For the left hand of a service robot we need the cover over its back. The hand's frame is a flat plate, 16 mm thick; the datum is on its wrist end, in line with the wrist's centre and 21 mm from the thumb's corner, on its rear face, with the thumb's side positive.
- M2 threads in that face: four at 62 mm toward the fingers, sideways 39.5, 21, 0 and -18.5, and one at 5, sideways 18.3.
- The frame ends 73 down. Sideways it reaches from -20 to 21 at the wrist, and from -40 to 41.5 at the fingers. The little finger's part, beyond -20.5 there, is a separate piece that swings up to 15 degrees toward the palm, about an axis at -16, so the cover can't be screwed to it.
- A circuit board, 34 mm square, is centred 27 down. With plugs, wires and screw heads it stands 5.6 mm over the face.
- The knuckle axes are 82 down, 8 under the face, at 31.5, 10.5, -10.5 and -31.5. The knuckles are 17 mm square and lean back by 10 degrees. The cover should hide them from behind.
- The thumb's root sticks out sideways at 18 down.
- A 50 mm wrist collar adjoins.
- A palm-side cover meets this one round the hand's edge, 10 mm under the face, with a seam of 0.5.
- 150 a year.

With only 150 a year and bosses, a hood and side openings in one thin piece, I print this in PA12 and paint it. The wall is 1.6 mm, which keeps the hand slim.

The cover is highest at the wrist, where it meets the collar, and flattens toward the fingers. Along the middle of the board it leaves 6 to 10 mm over the frame. Five M2 x 6 screws, sunk in 6.5 mm bosses, clamp 2 mm of nylon to the frame.

Past the frame's edge only the outer skin runs on as a hood over the knuckles. Its lowest edges, at the sides, end 9.8 mm above their axes, against 8.5 for the knuckles themselves. Each joint takes up 8.5 mm past its axis, so the hood runs on to 9 mm past it. If it ended at 6 mm, 2.5 mm would show from behind, and 6.5 mm with a scallop 4 mm deep at each finger. The hood rises by 0.7 mm toward its end, so a finger that leans back doesn't lift it: the knuckle reaches 10.2 mm above its axis there, under an inside at about 11.3 or more. A hood 1 mm lower would all but touch it. The thumb's side is cut open round its root. A fine ring is engraved on the back.

The part in build123d (millimetres):

```python
"""Left hand back.

The origin is the wrist's centre; the brief's datum lies at (0, 8, -60). The fingers point to -z, the back of the hand to +y and the thumb to +x. The palm is the brief's frame.
"""

import math
from bisect import bisect
from functools import cache
from itertools import accumulate
from typing import NamedTuple
from build123d import *

KNUCKLE_Z = -142  # from the wrist centre
WHEELBASE = 384
SEAM = 0.5
GROOVE = 0.7
BOSS = 10
POST = 6
DRAFT, SLIGHT = math.tan(math.radians(1.2)), math.tan(math.radians(0.7))  # of moulded walls; of their bosses, ribs and edges
EASE = 0.3
X, Y, Z = Vector(1, 0, 0), Vector(0, 1, 0), Vector(0, 0, 1)
FAR = 400


def across(axis, at):
    """The sketch plane square to an axis: "x" draws in (y, z), "y" in (x, z), "z" in (x, y)."""
    return {"x": Plane((at, 0, 0), Y, X), "y": Plane((0, at, 0), X, -Y), "z": Plane((0, 0, at), X, Z)}[axis]


def grid_of(us, vs):
    return [(u, v) for u in us for v in vs]


def outline(*corners):
    """A sketch through corners (u, v) or (u, v, radius)."""
    points, marks = [Vector(*c[:2]) for c in corners], []
    for k, (p, corner) in enumerate(zip(points, corners)):
        a, b = (points[k - 1] - p).normalized(), (points[(k + 1) % len(points)] - p).normalized()
        radius, half = corner[2] if len(corner) > 2 else 0, math.acos(a.dot(b)) / 2
        run = radius / math.tan(half)
        marks.append((p + a * run, p + (a + b).normalized() * (radius / math.sin(half) - radius), p + b * run))
    edges = []
    for (start, middle, end), following in zip(marks, marks[1:] + marks[:1]):
        if (end - start).length > 1e-6:
            edges.append(Edge.make_three_point_arc(start, middle, end))
        if (following[0] - end).length > 1e-6:
            edges.append(Edge.make_line(end, following[0]))
    return Face(Wire(edges))


def oblong(u0, u1, v0, v1, radius=0):
    return outline((u0, v0, radius), (u1, v0, radius), (u1, v1, radius), (u0, v1, radius))


def disc(diameter, u=0, v=0):
    return Face(Wire(Edge.make_circle(diameter / 2, Plane((u, v, 0)))))


def slab(sketch, axis, a, b):
    """A sketch extruded along an axis from a to b."""
    return Solid.extrude(across(axis, a) * sketch, {"x": X, "y": Y, "z": Z}[axis] * (b - a))


def block(x0, x1, y0, y1, z0, z1):
    return slab(oblong(x0, x1, y0, y1), "z", z0, z1)


def rod(diameter, start, way, length):
    return Solid.make_cylinder(diameter / 2, length, Plane(Vector(start), z_dir=Vector(way)))


def cone(diameter, start, way, length, taper=SLIGHT):
    """A rod that widens along its way."""
    return Solid.make_cone(diameter / 2, diameter / 2 + taper * length, length, Plane(Vector(start), z_dir=Vector(way))) if taper else rod(diameter, start, way, length)


def cut(*tools):
    add(list(tools), mode=Mode.SUBTRACT, clean=False)


def row(z, half, front, back, full=2.5, tilt=0, flare=0, bias=0):
    """A section, symmetric in x. full: 2 an ellipse, 6 nearly square; (face, flank) or (front face, front flank, rear face, rear flank).
    tilt: its rise toward the rear, per cent. flare: how far its flanks swell near y = WHEELBASE / 2 on either side (0 in this part). bias: how far behind its middle it is widest."""
    full = full if isinstance(full, tuple) else (full,)
    return (z, half, front, back, *(full * 4)[:4], bias, flare, tilt)


def even(rows, count):
    """Rows at even steps on curves through the given ones that never overshoot them."""
    steps = [math.hypot(b[0] - a[0], max(abs(v - u) for u, v in zip(a[1:4], b[1:4]))) ** 0.8 for a, b in zip(rows, rows[1:])]
    rates = [[(v - u) / h for u, v in zip(a, b)] for a, b, h in zip(rows, rows[1:], steps)]
    slopes = [rates[0], *([2 * p * q / (p + q) if p * q > 0 else 0 for p, q in zip(a, b)] for a, b in zip(rates, rates[1:])), rates[-1]]
    out = []
    for i in range(count):
        s, k = i * sum(steps) / (count - 1), 0
        while k < len(steps) - 1 and s > steps[k]:
            s, k = s - steps[k], k + 1
        t, h = s / steps[k], steps[k]
        out.append([(1 + 2 * t) * (1 - t) ** 2 * a + t * (1 - t) ** 2 * h * p + t * t * (3 - 2 * t) * b + t * t * (t - 1) * h * q
                    for a, b, p, q in zip(rows[k], rows[k + 1], slopes[k], slopes[k + 1])])
    return out


def quadrant(half, deep, face, flank, count):
    """Points of a quarter section from the middle of its face to its flank, closer where it turns."""
    fine = [(half * math.sin(t) ** (2 / face), deep * abs(math.cos(t)) ** (2 / flank)) for t in (math.pi / 4 * (1 - math.cos(math.pi * k / 120)) for k in range(121))]
    fine[-1] = (half, 0)
    lengths = [math.dist(a, b) for a, b in zip(fine, fine[1:])]
    turns = [0, *(math.atan2(a[1] - b[1], b[0] - a[0]) for a, b in zip(fine, fine[2:])), math.pi / 2]
    run = [s / sum(lengths) + 0.25 * t for s, t in zip([0, *accumulate(lengths)], turns)]
    spots = [(min(bisect(run, s := run[-1] * k / count), 120), s) for k in range(count + 1)]
    return [tuple(a + (b - a) * (s - run[i - 1]) / (run[i] - run[i - 1]) for a, b in zip(fine[i - 1], fine[i])) for i, s in spots]


def section(z, half, front, back, front_face, front_flank, rear_face, rear_flank, bias, flare, count, mould):
    """Points (x, y) round a row. A moulded half is widest at its parting, and leans in from there."""
    middle = mould.at(z) if mould and mould.pull.Y else (front + back) / 2 + bias
    left = [(x, middle + y) for x, y in quadrant(half, back - middle, rear_face, rear_flank, count)]
    left += [(x, middle - y) for x, y in quadrant(half, middle - front, front_face, front_flank, count)[-2::-1]]
    left = [(x * (1 + flare / half * math.exp(-((abs(y) - WHEELBASE / 2) / 75) ** 2)), y) for x, y in left]
    points = left + [(-x, y) for x, y in left[-2:0:-1]]
    lean = lambda x, y: DRAFT * mould.depth(x, y, z)
    return points if not mould else [(x - lean(x, y) * x / half, y) if mould.pull.Y else (x, y - lean(x, y) * (y - middle) / (back - middle)) for x, y in points]


def body(rows, wall=0.0, ends=(0, 0), rings=18, count=6, mould=None):
    """A smooth solid lofted upward through rows. With wall: the room inside it; ends moves its lower and upper face inward (an open end takes -1)."""
    rows = even(sorted(rows), rings)
    low, high = rows[0][0], rows[-1][0]

    def raised(r, x, y, by=0):
        draft = DRAFT * mould.depth(x, y, r[0]) * (low + high - 2 * r[0]) / (high - low) if mould else 0
        return Vector(x, y, r[0] + y * r[-1] / 100 + draft + by)

    grid, wires = [[raised(r, *p) for p in section(*r[:-1], count, mould)] for r in rows], []
    for i, (ring, r) in enumerate(zip(grid, rows)):
        points = []
        for j, p in enumerate(ring):
            normal = (grid[min(i + 1, rings - 1)][j] - grid[max(i - 1, 0)][j]).cross(ring[(j + 1) % len(ring)] - ring[j - 1]).normalized()
            q = p - normal * wall
            points.append(raised(r, q.X, q.Y, ends[0] if i == 0 else -ends[1]) if i in (0, rings - 1) else q)
        wires.append(Wire(Edge.make_spline(points, periodic=True, parameters=list(range(len(points) + 1)))))
    return Solid.make_loft(wires)


def hollow(rows, wall, ends, outside=(), inside=(), **fineness):
    """The wall of a body. outside: what is cut away; inside: what stays solid in its room (bosses, and the walls of those cuts)."""
    room = body(rows, wall, ends, **fineness)
    return body(rows, **fineness).cut(room.cut(*inside) if inside else room, *outside)


def panel_lines(rows, *shapes, **fineness):
    """What shapes take from a body's surface, GROOVE deep."""
    return Compound(list(shapes)).cut(body(rows, GROOVE, (-1, -1), **fineness))


PITCH = {2: 0.4, 2.5: 0.45, 3: 0.5, 4: 0.7, 5: 0.8, 6: 1.0, 8: 1.25, 10: 1.5}
CLEARANCE = {2: 2.4, 2.2: 2.6, 2.5: 2.9, 2.9: 3.4, 3: 3.4, 4: 4.5, 5: 5.5, 6: 6.6, 8: 9, 10: 11}
COUNTERBORE = {2: 4.4, 2.2: 5, 2.5: 5.2, 2.9: 6.5, 3: 6.5, 4: 8.2, 5: 10, 6: 11, 8: 15, 10: 18}
PILOT = {"PA12": 0.77, "PC-ABS": 0.85, "ABS": 0.85, "resin": 0.85}  # of a tapping screw's diameter


class Screws(NamedTuple):
    """A pattern of like screws. seats: where the heads bear; way: head to tip; grip: what they clamp; sunk: depth of the counterbore; taper: its draft."""
    kind: str
    d: float
    length: float
    grip: float
    seats: list
    way: Vector
    sunk: float
    taper: float = 0

    @property
    def name(self):
        return f"{self.kind} screw {'M' * (self.kind != 'Tapping')}{self.d:g}x{self.length:g}"

    def moved(self, place):
        return self._replace(seats=[(place * Pos(p)).position for p in self.seats], way=(place * Pos(self.way)).position - place.position)

    def mirrored(self):
        return self._replace(seats=[Vector(-p.X, p.Y, p.Z) for p in self.seats], way=Vector(-self.way.X, self.way.Y, self.way.Z))

    def clearance(self):
        holes = [rod(CLEARANCE[self.d], p, self.way, self.grip) for p in self.seats]
        return holes + [cone(COUNTERBORE[self.d], p, -self.way, self.sunk, self.taper) for p in self.seats if self.sunk]

    def depth(self):
        return self.length - self.grip + (1.5 if self.kind == "Tapping" else math.ceil(4 * PITCH[self.d]))

    def tapped(self, depth=None, material="PA12"):
        return [rod(round(PILOT[material] * self.d, 1) if self.kind == "Tapping" else self.d, p + self.way * self.grip, self.way, depth or self.depth()) for p in self.seats]

    def threads(self, depth=None):
        return [{"male": False, "d": self.d, "pitch": PITCH[self.d], "from": list(p + self.way * self.grip), "to": list(p + self.way * (self.grip + (depth or self.depth())))} for p in self.seats]

    def bosses(self, diameter=BOSS):
        """Columns from the clamped face back to the cover's wall."""
        return [cone(diameter, p + self.way * self.grip, -self.way, 150, self.taper) for p in self.seats]

    def posts(self, diameter=POST):
        """Columns from the clamped face on to the other half's wall."""
        return [cone(diameter, p + self.way * self.grip, self.way, 150, self.taper) for p in self.seats]

    def columns(self, diameter=BOSS):
        """Both, in one, for a printed cover."""
        return [rod(diameter, p - self.way * 150, self.way, 300) for p in self.seats]

    def pads(self, diameter):
        """Bridge the seam between two columns, so that the screws come tight."""
        return [rod(diameter, p + self.way * (self.grip - SEAM - 1), self.way, SEAM + 1) for p in self.seats]

    def drafted(self):
        return self._replace(taper=SLIGHT)


def screws(kind, d, length, way, face, points, grip, sunk=0):
    """Screws that point along way ("+x", "-z", ...) and enter their thread at face."""
    sign, axis = int(way[0] + "1"), way[1]
    seats = [across(axis, face - sign * grip).from_local_coords(p) for p in points]
    return Screws(kind, d, length, grip, seats, {"x": X, "y": Y, "z": Z}[axis] * sign, sunk)


PALM_TOP = -60
PALM_HALF = 8
LINK = 17
REACH = 9
THUMB_ROOT = (30, 0, -78)
PALM_EDGE = KNUCKLE_Z + REACH
BACK_COVER_SCREWS = screws("Cap", 2, 6, "-y", PALM_HALF, [*grid_of((39.5, 21, 0, -18.5), [-122]), (18.3, -65)], 2, 20)
PALM_COVER_SCREWS = screws("Cap", 2, 6, "+y", -PALM_HALF, grid_of((21, 0), [-122]), 2, 20)
HAND_ROWS = [row(-151, 45, -13, 13.5, 6.5), row(PALM_EDGE, 45, -13.5, 12.8, 6.5), row(-120, 45, -16, 14, 6), row(-104, 41.5, -19, 16, 4.2), row(-84, 31, -20.5, 18, 3.2), row(-70, 26, -21, 19.5, 2.7),
             row(PALM_TOP - SEAM, 24.5, -22, 22, 2.2)]
HAND_WALL, HAND_SPLIT = 1.6, -2
KNUCKLE_HOOD = 9.8  # the back runs on over the knuckles, above that height, to 9 past their axes


@cache
def hand_wall():
    thumb = block(THUMB_ROOT[0] - REACH - 2, FAR, -FAR, LINK / 2 + 1, THUMB_ROOT[2] - 10, THUMB_ROOT[2] + 10)
    return hollow(HAND_ROWS, HAND_WALL, (-1, -1), [thumb], [*BACK_COVER_SCREWS.bosses(diameter=6.5), *PALM_COVER_SCREWS.bosses(diameter=6.5)], rings=10)


@cache
def hand_back():
    with BuildPart() as cover:
        add(hand_wall(), clean=False)
        badge = panel_lines(HAND_ROWS, slab(disc(18, 0, -98).cut(disc(16.4, 0, -98)).face(), "y", 0, FAR), rings=10)
        cut(block(-FAR, FAR, -FAR, HAND_SPLIT + SEAM / 2, -FAR, 0), block(-FAR, FAR, -FAR, KNUCKLE_HOOD, -FAR, PALM_EDGE), badge, *BACK_COVER_SCREWS.clearance())
        cut(block(0, THUMB_ROOT[0] - REACH + EASE, 0, PALM_HALF, THUMB_ROOT[2], 0))  # for the palm's corner
    return cover.part


result = hand_back()
```
